- Stiff carrier of a soft band round the rear half of a robot; it moves when touched, and so works switches.
- Datum: robot's centre on the floor; x sideways, y rearward, z up.
- It must give 10 mm inward and 6 mm sideways, then lie on a base plate's edge: half width 275, half depth 268, z = 100 to 106.
- Four fixed 6 mm posts guide it at (±125, 240) and (±259, 60). Sliding washers leave 4 mm of height above z = 108.
- Four switch bars are bonded on top. Their lips, 40 × 3 and 2.5 deep, point down at x = ±85, y = 232 to 235, and at x = ±248 to ±251, y = 134.
- The band is bonded outside, up to z = 116. The body above is 586 wide and 580 deep.
- A front half meets it at y = 0 and moves alike.
- Keep 45 mm off the floor. 200 a year.

The skirt is a large, shallow, curved piece that must stay light enough for small springs to return. I vacuum-form it in 3 mm ABS: one cheap tool, and a surface that takes adhesive.

The wall runs from z = 55 to a level flange whose top is at z = 111. It leans 3 degrees to leave the tool, and a 6 mm radius joins the two. At the plate's height the inner face stands about 10 mm off the edge at the rear and 6 mm at the sides, which sets the travel.

Each post passes an 18 mm round hole and rests at its inner rim. The skirt centres itself there, yet can move inward or askew without jamming, and sideways by riding along the rim. Inward the hole allows 12 mm, so the plate's edge stops it first.

Notches in the flange locate the bars' lips for bonding. The ends stop 7 mm short of y = 0, so a half that gives 10 mm still clears the other by 4 mm.

The model, in CadQuery:

```python
"""Rear bumper skirt, drawn toward -y: a half turn about z brings it to its place at the rear."""

import math
import cadquery as cq

WALL = 3
DRAFT = 3
SIDE_FLAT = 110  # the sides run straight so far from the parting
FULL = 0.6  # how full the corners are
BODY_FOOT = (293, 290, 190, 31)  # half width, half depth, half width of the face, crown of the face
SKIRT_Z, SKIRT_IN, SKIRT_R = 55, 9, 6
BUMPER_END = 7
BUMPER_FLOAT = 6
FLANGE_X, FLANGE_Y, FLANGE_R = 245, 228, 80
GUIDES = [(-125, -240), (125, -240), (-259, -60), (259, -60)]
GUIDE_D = 6
GLIDE = (6.6, 22, 2)
FRONT_BAR, FLANK_BAR = (85, -232), (248, -134)  # the middle of each bar's face
BAR_L = 40
BAR_LIP, NOTCH_L, NOTCH_R = (3, 2.5), 12, 2.2  # a bar's lip, thick and deep, sits in a notch of the flange
PLATE_Z = 100
PLATE_T = 6
PLATE_TOP = PLATE_Z + PLATE_T
FLANGE_Z = PLATE_TOP + GLIDE[2] + 0.1 + WALL
SIDES = (-1, 1)


def tan(degrees):
    return math.tan(math.radians(degrees))


def shrunk(row, inward):
    """A row moved inward all round."""
    a, b, face, crown = row
    turn = math.atan(2 * crown / face)
    return a - inward, b - inward, face - inward * math.sin(turn), crown + inward * math.cos(turn) - inward


def half_section(z, row, end):
    """The front half of a section, from left to right: side, corner, crowned face, corner, side."""
    a, b, face, crown = row
    lean, rise = tan(DRAFT), 2 * crown / face
    x = (a + lean * (crown - b - rise * face)) / (1 - lean * rise)
    start = (face, crown - b)
    corner = (x, crown - b + rise * (x - face))
    stop = (a - lean * SIDE_FLAT, -SIDE_FLAT)

    def toward_corner(p):
        return tuple(u + (v - u) * FULL for u, v in zip(p, corner))

    right = [start, toward_corner(start), toward_corner(stop), stop, (a + lean * end, end)]
    left = [(-px, py) for px, py in right]
    return (
        cq.Workplane("XY", origin=(0, 0, z))
        .moveTo(*left[4])
        .lineTo(*left[3])
        .bezier(left[2::-1], includeCurrent=True)
        .bezier([(0, -b - crown), right[0]], includeCurrent=True)
        .bezier(right[1:4], includeCurrent=True)
        .lineTo(*right[4])
        .close()
        .val()
    )


def stacked(*tiers):
    """One solid from lofts that follow each other upward, each through its own sections."""
    faces = [cq.Face.makeFromWires(tiers[0][0])]
    for tier in tiers:
        faces += cq.Workplane(obj=cq.Solid.makeLoft(tier)).faces("not |Z").vals()
    faces.append(cq.Face.makeFromWires(tiers[-1][-1]))
    return cq.Solid.makeSolid(cq.Shell.makeShell(faces)).fix()


def rounding(centre, radius, start, stop):
    """Four steps (inward, height) round an edge, by the angle of the normal above the level."""
    angles = [math.radians(start + (stop - start) * k / 3) for k in range(4)]
    return [(centre[0] - radius * math.cos(a), centre[1] + radius * math.sin(a)) for a in angles]


def skirt_body(inset, foot, end):
    edge = rounding((SKIRT_IN + SKIRT_R, FLANGE_Z - SKIRT_R), SKIRT_R - inset, DRAFT, 90)
    lowest = (edge[0][0] - (edge[0][1] - foot) * tan(DRAFT), foot)
    sections = [half_section(z, shrunk(BODY_FOOT, d), end) for d, z in (lowest, *edge)]
    return stacked(sections[:2], sections[1:])


def rounded_block(length, width, radius):
    return cq.Workplane("XY").rect(length, width).extrude(2 * FLANGE_Z).edges("|Z").fillet(radius)


def skirt_openings():
    """Each guide stands at the inner rim of a round hole: the half centres itself there, and can give inward, sideways and askew."""
    openings = rounded_block(2 * FLANGE_X, 2 * FLANGE_Y, FLANGE_R)

    # a bar's lip centres itself between the round corners
    front_notch = rounded_block(BAR_L + 2 * NOTCH_R, NOTCH_L, NOTCH_R)
    flank_notch = front_notch.rotate((0, 0, 0), (0, 0, 1), 90)
    inward = NOTCH_L / 2 - BAR_LIP[0]
    for side in SIDES:
        openings = openings.union(front_notch.translate((side * FRONT_BAR[0], FRONT_BAR[1] + inward, 0)))
        openings = openings.union(flank_notch.translate((side * (FLANK_BAR[0] - inward), FLANK_BAR[1], 0)))

    guide_holes = (
        cq.Workplane("XY")
        .pushPoints([(x, y - BUMPER_FLOAT) for x, y in GUIDES])
        .circle(GUIDE_D / 2 + BUMPER_FLOAT)
        .extrude(2 * FLANGE_Z)
    )
    return openings.union(guide_holes)


skirt = (
    cq.Workplane(obj=skirt_body(0, SKIRT_Z, -BUMPER_END))
    .cut(cq.Workplane(obj=skirt_body(WALL, SKIRT_Z - 1, 1)))
    .cut(skirt_openings())
)

result = skirt
```
